In a vane air motor, this fixed core separates the pressure side from the exhaust side. The ring-shaped chamber is 42 mm across and 15 mm wide, round a turning 18 mm hub, and its outer corners are rounded to 2.5 mm. Two steel dowels, 2 mm across, cross the chamber at radii 13.8 and 17 on the part's centre line. Air holes, 2 mm across, open in the outer wall 19 degrees to each side of that line and must stay free. At each end of its swing the vane's middle stops 45 degrees from the line; the vane is 4.5 mm thick. A soft seal, moulded on later, needs 1 to 1.6 mm between the core and the hub, floors and wall. Air at 8 bar pushes with 144 N from alternate sides, for 10 million cycles. The yearly need is 1,500.

The load reverses with every swing, and a seal has to bond to the part, so I mould it in PA6-GF30. It is a 28 degree sector. Its sides lie 5 degrees inside the air holes' centres, which leaves them open, and about 18 degrees remain between its inner corner and the stopped vane.

The core ends at radius 19.4, is 12.2 mm thick, and has a flat nose 10 mm from the axis. That leaves 1.6 mm at the wall, 1.4 at each floor and 1 at the hub for the seal. The two outer corners are rounded to 1.1 mm.

It needs both dowels, since on one it would pivot. The inner dowel takes about 90 N, or 3.7 MPa on average over its bore. The bores are 2.1 mm at the middle, where the mould's core pins meet, and open outward with 0.6 degrees of draft. A straight dowel therefore bears mostly near the middle: if 3 mm of its length carries the 90 N, that is 15 MPa, and wear there over 10 million cycles has yet to be tested. The outside tapers from the middle too.

The model, in build123d:

```python
"""Divider."""

import math
from build123d import *

FINE_DRAFT = 0.6
CHAMBER_W = 15
HUB_D = 18
CORE_W = 12.2
CORE_R = 19.4
CORE_CORNER = 1.1
SQUEEZE = 0.3
WEDGE_ANGLE = 28
WEDGE_NOSE = 10
WEDGE_PINS = (13.8, 17)
WEDGE_PIN_D = 2
WEDGE_BORE = WEDGE_PIN_D + 0.1


def circle_of(radius, angles):
    return [(radius * math.cos(math.radians(a)), radius * math.sin(math.radians(a))) for a in angles]


def sector(inner, outer, angle):
    """Part of a ring, about +y."""
    with BuildSketch() as part:
        Polygon((0, 0), *circle_of(2 * outer, (90 - angle / 2, 90 + angle / 2)), align=None)
        Circle(outer, mode=Mode.INTERSECT)
        Circle(inner, mode=Mode.SUBTRACT)
    return part.sketch


WEDGE_HOLES = [(0, r) for r in WEDGE_PINS]


def outer_corners(edges):
    """Of a core: the two edges that lie in the chamber's corners."""
    return edges.filter_by(lambda edge: abs(edge.center().Z) > CORE_W / 2 - 0.01 and abs(edge.center().Y) > CORE_R - 0.5)


LIP_HALF = CHAMBER_W / 2 + SQUEEZE


def wedge_bores(length):
    """The two dowel holes, from the divider's middle along +z."""
    with BuildPart() as bores:
        with BuildSketch():
            with Locations(*WEDGE_HOLES):
                Circle(WEDGE_BORE / 2)
        extrude(amount=length, taper=-FINE_DRAFT)
    return bores.part


bored = True

with BuildPart() as wedge:
    with BuildSketch():
        add(sector(HUB_D / 2, CORE_R, WEDGE_ANGLE))
        Rectangle(HUB_D, 2 * WEDGE_NOSE, mode=Mode.SUBTRACT)
    extrude(amount=CORE_W / 2, both=True, taper=FINE_DRAFT)
    fillet(outer_corners(wedge.edges()), CORE_CORNER)
    if bored:
        add([wedge_bores(LIP_HALF), wedge_bores(LIP_HALF).mirror(Plane.XY)], mode=Mode.SUBTRACT)

result = wedge.part
```
